A 5.4 kg battery pack lies flat in a rover's tray and must stay there over kerbs and potholes. Two of these hold it, 80 a year.

The datum is the tray floor under the pack's centre line. The pack is 220 mm long in the direction of travel and 66 mm high, on a 3 mm foam pad of 210 × 350 mm that should be squeezed by 0.8 mm. M4 nuts are set in the floor at ±127 mm along the direction of travel, 120 mm to each side of the centre. The deck's underside is 78 mm above the floor. Other stops hold the pack sideways; this part holds it down and fore and aft. Allow for 3 g. It lives in a dry, closed bay, and the pack's sleeve is soft plastic. The pack comes out from above for service.

At 3 g the pack pulls with 5.4 × 3 × 9.81 = 159 N, or 80 N on each strap. A 30 × 2 mm strip of 5052 will do: if the load spread along the top, it would bend at 80 × 222 / 8 / 20 = 111 MPa, against a yield of about 190. The squeezed pad adds its own push, so its foam must be soft. Each kPa over its 210 × 350 mm puts 37 N more on a strap, so it may push back with 5 kPa at most at this squeeze, as soft open-cell foam does. That makes 80 + 184 = 264 N on a strap, or 132 N at each foot. The strip then bows off the stiff pack and bears on its ends, and the feet bend most: 132 × 15 / 16.7 = 119 MPa across the hole. Sponge rubber of 14 kPa would bend them at 267 MPa, past yield.

The strip is laser-cut and bent four times into a hat. The underside of its top is 68.2 mm above the floor: 66 mm of pack and 2.2 mm of squeezed pad. Screwing the feet down therefore sets the squeeze by itself. The inside is 222 mm long, so the pack has 1 mm at each end and cannot slide far. With its top at 70.2 mm, the strap stays almost 8 mm below the deck.

Each foot has one 5 mm hole, whose play takes up the error of four bends. The cut edges are tumbled, to spare the pack's sleeve.

The model, in FreeCAD:

```python
"""Battery strap."""

import FreeCAD as App
import Part
from FreeCAD import Vector

PACK_L = 220
PACK_H = 66
PAD_T = 3
PAD_SQUEEZE = 0.8
STRAP_W = 30
STRAP_T = 2
STRAP_FOOT = 24
STRAP_X = 127
STRAP_HOLE = 5
STRAP_H = PAD_T - PAD_SQUEEZE + PACK_H


def edges_at(shape, places):
    """Edges across the strap whose middles lie at the given (x, z) places."""
    points = [Vector(x, 0, z) for x, z in places]
    return [e for e in shape.Edges if any(e.CenterOfMass.distanceToPoint(p) < 0.001 for p in points)]


STRAP_SIDE = PACK_L / 2 + 1 + STRAP_T / 2
STRAP_END = STRAP_SIDE + STRAP_FOOT
STRAP_BEND = 1.5 * STRAP_T  # radius at the middle of the sheet

x_in = STRAP_SIDE - STRAP_T / 2
x_out = STRAP_SIDE + STRAP_T / 2
z_top = STRAP_H + STRAP_T

# Sheet outline with sharp corners
under = [(STRAP_END, 0), (x_in, 0), (x_in, STRAP_H)]
under += [(-x, z) for x, z in under[::-1]]
over = [(STRAP_END, STRAP_T), (x_out, STRAP_T), (x_out, z_top)]
over += [(-x, z) for x, z in over[::-1]]
outline = under + over[::-1]
points = [Vector(x, -STRAP_W / 2, z) for x, z in outline + outline[:1]]
strap = Part.Face(Part.makePolygon(points)).extrude(Vector(0, STRAP_W, 0))

# Round bends, inside and outside of the sheet
inside = [(s * x, z) for s in (1, -1) for x, z in ((x_out, STRAP_T), (x_in, STRAP_H))]
outside = [(s * x, z) for s in (1, -1) for x, z in ((x_in, 0), (x_out, z_top))]
strap = strap.makeFillet(STRAP_BEND - STRAP_T / 2, edges_at(strap, inside))
strap = strap.makeFillet(STRAP_BEND + STRAP_T / 2, edges_at(strap, outside))

for x in (STRAP_X, -STRAP_X):
    strap = strap.cut(Part.makeCylinder(STRAP_HOLE / 2, STRAP_T, Vector(x, 0, 0)))

result = strap
Part.show(result)
```
